This level seat carries a surgical robot arm on a welded cart frame. Sizes run from the arm's vertical first axis, x rearward: the arm's cast foot takes M10 bolts from below at (-38, ±65.8) and (134, ±65.8), and 8 mm shoulder screws locate it at (-53.7, 53.7) and (149.7, -53.7). A belt drive inside the foot, with screws at (72, ±48.5) and (106, ±48.5), is serviced from below. Two 38.1 mm square rails centred at y = ±95 and an upright bar at x = -67, 25.4 long and 50.8 wide, are welded underneath. A monitor post stands at x = 386 on four M6 screws on a 68 mm circle, leads pass a 50 mm bush at x = 280, and a cable clamp hangs from an M5 screw at x = -18. The arm can tip on its foot with 220 N·m, and must sit flat and in place. 100 a year.

The seat has to be true after welding, so the order of work decides this part. It is plasma cut from 25.4 mm S235 and welded into the frame, which is then stress relieved. Only then is the top faced, to 19.05 mm, and the holes made in the same set-up.

The moment of 220 N·m over bolts 132 mm apart pulls with 1.7 kN, shared by two M10.

The plate is 232 mm wide, which just covers both rails, and a tapering tongue at the front reaches over the upright bar. A hatch of 156 x 120 mm opens the belt drive to hand tools. Its corners have a radius of 45 mm: square ones would leave 0.3 mm of steel beside the rear M10 holes, and these leave 8 mm. The post's M6 and the clamp's M5 are tapped into the plate, so no nuts are needed.

The model, in build123d:

```python
"""Arm plate."""

import math
from collections import namedtuple
from build123d import *

class Sizes:
    """A named group of sizes."""

    def __init__(self, **sizes):
        self.__dict__.update(sizes)


ARM_PLATE = Sizes(t=19.05, stock=25.4, tongue=-82, front=-56, rear=432, half=116, hatch=(-6, 150, 60, 45), leads=(280, 0), leads_d=50)  # its top is faced on the welded chassis
CLAMP = Sizes(x=14, d=16, tall=12, screw_x=-18, t=3)
BEAM = Sizes(x=-67, t=25.4, w=50.8)
POST = Sizes(x=386, d=34.925, wall=3.175, top=1118, flange=84, flange_t=8, hub=52, hub_t=34, pcd=68, socket=28)
Belt = namedtuple("Belt", "teeth centres")  # HTD 3M, two equal pulleys
BELTS = dict(J1=Belt(48, 96), J3=Belt(40, 141), J5=Belt(20, 99))
BASE = Sizes(r=69, wall=6, draft=1.2, roof=14, foot_r=88, foot_t=18, bolt_r=76, bolt_angle=60, ledge=43, ledge_l=64, faced=59.5, plate_t=4.76, plate_y=48.5, rib=96, rib_t=14)
FITTED = Sizes(d=8, long=25, m=6, thread=11, head=13, head_t=5.5, angle=45)  # two shoulder screws locate the base on its plate
DOWN = (Align.CENTER, Align.CENTER, Align.MAX)


def sin(degrees):
    return math.sin(math.radians(degrees))


def cos(degrees):
    return math.cos(math.radians(degrees))


def tan(degrees):
    return math.tan(math.radians(degrees))


def outline(points):
    """A flat outline through (x, y) or (x, y, corner radius)."""
    with BuildSketch() as shape:
        area = sum(a[0] * b[1] - b[0] * a[1] for a, b in zip(points, points[1:] + points[:1]))
        Polygon(*[p[:2] for p in (points if area > 0 else points[::-1])], align=None)
        for x, y, *radius in points:
            if radius:
                fillet(shape.vertices().sort_by_distance((x, y, 0))[0], radius[0])
    return shape.sketch


Cut = namedtuple("Cut", "kind places d depth")
PITCH = {2: 0.4, 2.5: 0.45, 3: 0.5, 4: 0.7, 5: 0.8, 6: 1, 8: 1.25, 10: 1.5, 12: 1.75}
CLEAR = {2: 2.4, 2.5: 2.9, 3: 3.4, 4: 4.5, 5: 5.5, 6: 6.6, 8: 9, 10: 11}
LEAD_IN = 0.5
REAM_ROOM = 0.7
FLIP = Rot(180, 0, 0)


def tap_drill(d):
    return round(d - PITCH[d], 2) if d < 4 else round(d - PITCH[d] + 0.01, 1)


def drill(cuts):
    """Takes the holes out of the part that is being built."""
    for kind, places, d, depth in cuts:
        with Locations(*places):
            Cylinder(d / 2, depth, align=DOWN, mode=Mode.SUBTRACT)
            if kind == "blind tap":
                Cylinder(tap_drill(d) / 2, depth + 2 * PITCH[d], align=DOWN, mode=Mode.SUBTRACT)
            if kind == "blind ream":  # the drill goes ahead of the reamer
                Cylinder(d / 2 - 0.1, depth + REAM_ROOM, align=DOWN, mode=Mode.SUBTRACT)
                with Locations((0, 0, -depth - REAM_ROOM)):
                    Cone(0, d / 2 - 0.1, (d / 2 - 0.1) * tan(20), align=DOWN, mode=Mode.SUBTRACT)
            if kind == "fit":
                Cone(d / 2 - LEAD_IN, d / 2 + LEAD_IN, 2 * LEAD_IN, align=DOWN, mode=Mode.SUBTRACT)


def ring(pcd, n, z=0, start=0, down=False):
    return [Rot(0, 0, start + 360 * k / n) * Pos(pcd / 2, 0, z) * (FLIP if down else Location()) for k in range(n)]


def within(frame, places):
    return [frame * place for place in places]


Sheet = namedtuple("Sheet", "t face flanges cuts", defaults=((), ()))


def folded(sheet):
    """Bends have an inside radius of one thickness."""
    t = sheet.t
    with BuildPart() as part:
        extrude(sheet.face, amount=t, dir=(0, 0, 1))
        for a, b, angle, flange in sheet.flanges:
            edge = Vector(*b) - Vector(*a)
            hinge = Axis((*a, 2 * t if angle > 0 else -t), edge if angle > 0 else -edge)
            revolve(Face(Wire.make_polygon([(*a, 0), (*b, 0), (*b, t), (*a, t)])), hinge, abs(angle))
            add((Plane(origin=(*a, 0), x_dir=edge, z_dir=(0, 0, 1)) * folded(flange)).rotate(hinge, abs(angle)))
        drill(sheet.cuts)
    return part.part


def pierced(face, *holes):
    """A flat face less round holes (x, y, d) and other sketches."""
    with BuildSketch() as shape:
        add(face)
        for hole in holes:
            if isinstance(hole, tuple):
                with Locations(hole[:2]):
                    Circle(hole[2] / 2, mode=Mode.SUBTRACT)
            else:
                add(hole, mode=Mode.SUBTRACT)
    return shape.sketch


def panel_rect(x0, y0, x1, y1, r=0, all_round=False):
    """A rectangle whose two corners at y1, or all four, are rounded."""
    high, low = (r,) if r else (), (r,) if r and all_round else ()
    return outline([(x0, y0, *low), (x1, y0, *low), (x1, y1, *high), (x0, y1, *high)])


def both_sides(points):
    """Each (x, y, ...) and its mirror image across the cart."""
    return [(x, s * y, *rest) for x, y, *rest in points for s in (-1, 1)]


def symmetric(points):
    """A closed outline from the points of its far half."""
    return outline(points + [(x, -y, *r) for x, y, *r in points[::-1] if y])


BASE_BOLTS = both_sides([(-BASE.bolt_r * cos(BASE.bolt_angle), BASE.bolt_r * sin(BASE.bolt_angle)), (BELTS["J1"].centres + BASE.bolt_r * cos(BASE.bolt_angle), BASE.bolt_r * sin(BASE.bolt_angle))])
BASE_FITS = [(-BASE.bolt_r * cos(FITTED.angle), BASE.bolt_r * sin(FITTED.angle)), (BELTS["J1"].centres + BASE.bolt_r * cos(FITTED.angle), -BASE.bolt_r * sin(FITTED.angle))]


def post_screws(z):
    return within(Pos(POST.x, 0, 0), ring(POST.pcd, 4, z, 45))


def arm_plate_sheet():
    """The first axis' servo and belt are reached through the hatch, with the arm in place."""
    p, t = ARM_PLATE, ARM_PLATE.t
    front, rear, half, r = p.hatch
    hatch = panel_rect(front, -half, rear, half, r, True)
    face = pierced(symmetric([(p.tongue, BEAM.w / 2 + 12, 10), (p.front, p.half, 10), (p.rear, p.half, 10)]), hatch, (*p.leads, p.leads_d))
    return Sheet(t, face, cuts=[Cut("drill", [Pos(x, y, t) for x, y in BASE_BOLTS], CLEAR[10], t), Cut("ream", [Pos(x, y, t) for x, y in BASE_FITS], FITTED.d, t), Cut("tap", post_screws(t), 6, t),
                                Cut("tap", [Pos(CLAMP.screw_x, 0, t)], 5, t)])


sheet = arm_plate_sheet()

t = sheet.t
with BuildPart() as part:
    extrude(sheet.face, amount=t, dir=(0, 0, 1))
    for a, b, angle, flange in sheet.flanges:
        edge = Vector(*b) - Vector(*a)
        hinge = Axis((*a, 2 * t if angle > 0 else -t), edge if angle > 0 else -edge)
        revolve(Face(Wire.make_polygon([(*a, 0), (*b, 0), (*b, t), (*a, t)])), hinge, abs(angle))
        add((Plane(origin=(*a, 0), x_dir=edge, z_dir=(0, 0, 1)) * folded(flange)).rotate(hinge, abs(angle)))
    drill(sheet.cuts)

result = part.part
```
